- Carries the marking on one long side of a micro servo, where the user reads it before fitting.
- The side is a nearly flat plastic face, 23.2 mm long and 14.7 mm high, with a seam across it 10.1 mm above its lower edge.
- The servo is 12.1 mm wide and slides into a 12.5 mm opening with the label on, so the label must neither bind nor peel at its edges.
- It meets fingers, dust and traces of grease, indoors.
- 200,000 a year, for a cheap product.

Sliding into the opening sets the thickness. Only 0.4 mm is free across the servo, and a 0.1 mm film leaves about 0.3 mm of it. Polyester stands grease and handling, where paper would soak and tear.

I make it 20 x 12 mm. That gives the marking most of the face and keeps the edges away from the case's corners, where they would catch. At 12 mm high it has to bridge the seam, which a thin film can follow. The corners are rounded to 1.3 mm, because a sharp corner lifts first. A steel-rule die cuts this outline from self-adhesive film in one stroke.

The part in CadQuery (millimetres):

```python
"""Label."""

import cadquery as cq

LABEL_L = 20.0
LABEL_H = 12.0
LABEL_R = 1.3
LABEL_T = 0.1

result = (
    cq.Workplane("XY")
    .rect(LABEL_L, LABEL_H)
    .extrude(LABEL_T)
    .edges("|Z")
    .fillet(LABEL_R)
)
```
